Where two cables leave a linear stage, one part has to hold both against a pull and press the motor cable's folded-back screen on the bare metal of the base, to earth it. Its seat is 26 mm wide and runs 6 mm in from the base's end face. From the middle of the seat's floor, M2 threads lie 9.5 mm to either side, 3 mm from the end face; the motor cable, 3.5 mm thick, lies 4.5 mm to the left in a groove 1.6 mm deep, and the encoder cable, 2.3 mm thick, 4.5 mm to the right in one 1.05 mm deep. The moving table passes 3.3 mm above the seat's floor. Cables are changed in service, and 200 stages are built a year.

The cables come with their plugs on, so the clamp is a bar that closes over them from above. It is milled from 6061, 25.4 x 6 x 2.8 mm, and its top stays 0.5 mm under the table.

Grooves in its underside mirror those in the base, but the motor cable's is larger, 4.4 mm in diameter and 1.8 mm deep, and the base's designer is asked to enlarge the base's groove to match. Together they then leave 3.6 mm for the motor cable, which is 3.9 mm thick with its screen folded back, and 2.1 mm for the 2.3 mm encoder cable, so the cables are squeezed by 8% and 9% when the bar sits down on its seat. The squeeze is set by the metal, not by how hard the screws are turned. Above the larger groove 1.0 mm of metal remains, and 0.5 mm at its mouth.

The larger groove makes room for the folded-back screen. A braid of 0.1 mm wire lies two wires thick and adds 0.4 mm to the motor cable's 3.5 mm. Grooves 4 mm in diameter and 1.6 mm deep would suit the cable alone, but with the screen they would squeeze it by 18%, in a groove 3.9 mm wide that gives it no room to spread. If only the bar's groove were enlarged, the squeeze would still be 13%, so the base must follow.

At the outer face both grooves flare upward by 0.4 to 0.5 mm over about the last 1.7 mm, at 15 degrees, which eases a cable that bends up. They hardly widen, so a cable that bends sideways, or more steeply, would lie on a sharp edge: the mouths' edges are therefore rounded by 0.3 mm, and the base's designer is asked to round the base's alike. Above the larger groove this leaves 0.3 mm of the bar's end face. The two screws are countersunk to lie flush. The bar is anodised, with its grooves left bare for the screen.

The model, in FreeCAD:

```python
"""Cable clamp. Grips both cables, and presses the motor cable's folded-back screen on the base.

The origin is the middle of the base's underside: the seat's floor lies at z = 4.9, the base's end face at y = 55.
"""

import math
import FreeCAD as App
import Part
from FreeCAD import Vector

BASE_L = 110  # the base's length
FLOOR_Z = 7.7
SEAT_PLAY = 0.3
BAY_W = 26
CLAMP_W, CLAMP_L, CLAMP_Z = BAY_W - 2 * SEAT_PLAY, 6, 4.9
CLAMP_Y, CLAMP_T = (BASE_L - CLAMP_L) / 2, FLOOR_Z - CLAMP_Z
CLAMP_SCREWS = [(side * 9.5, CLAMP_Y) for side in (-1, 1)]
CABLE_X = 4.5
SADDLES = [(-CABLE_X, 4.4, 1.8), (CABLE_X, 2.5, 1.05)]  # x, diameter and depth of the clamp's grooves; once the base's are enlarged to match, they squeeze the motor cable with its folded-back screen by 8%, the encoder cable by 9%
FLARE_L, FLARE_H = 1.5, 0.4  # the grooves open out where the cables leave
MOUTH_R = 0.3  # rounds the mouths' edges, for a cable that bends sideways or steeply
CSK_D = 4.5
M2_CLEAR = 2.4


def saddles(shape, way):
    """Cuts both cables' grooves, with their flared mouths, down (-1) or up (1) from the clamp's seat."""
    for x, diameter, depth in SADDLES:
        centre = Vector(x, BASE_L / 2 - FLARE_L, CLAMP_Z + way * (depth - diameter / 2))
        for tilt in (0, way * math.degrees(math.atan(FLARE_H / FLARE_L))):
            length = 2 * (FLARE_L + 1 if tilt else CLAMP_L)
            groove = Part.makeCylinder(diameter / 2, length, Vector(0, 0, -length / 2))
            # the turn about z keeps the cylinder's seam out of the groove
            turn = App.Rotation(Vector(1, 0, 0), 90 + tilt) * App.Rotation(Vector(0, 0, 1), -90 * way)
            groove.Placement = App.Placement(centre, turn)
            shape = shape.cut(groove)
    return shape


clamp = Part.makeBox(CLAMP_W, CLAMP_L, CLAMP_T, Vector(-CLAMP_W / 2, CLAMP_Y - CLAMP_L / 2, CLAMP_Z))
clamp = clamp.makeFillet(1, [e for e in clamp.Edges if e.BoundBox.ZLength > CLAMP_T / 2 and e.Length < CLAMP_T + 0.01])
clamp = saddles(clamp, 1).removeSplitter()

mouths = [e for e in clamp.Edges if e.CenterOfMass.y > BASE_L / 2 - 0.001 and not isinstance(e.Curve, Part.Line)]
clamp = clamp.makeFillet(MOUTH_R, mouths)  # the grooves' arcs in the outer face

for x, y in CLAMP_SCREWS:
    clamp = clamp.cut(Part.makeCylinder(M2_CLEAR / 2, CLAMP_T + 2, Vector(x, y, CLAMP_Z - 1)))
    clamp = clamp.cut(Part.makeCone(0, CSK_D / 2, CSK_D / 2, Vector(x, y, FLOOR_Z - CSK_D / 2)))

result = clamp
Part.show(result)
```
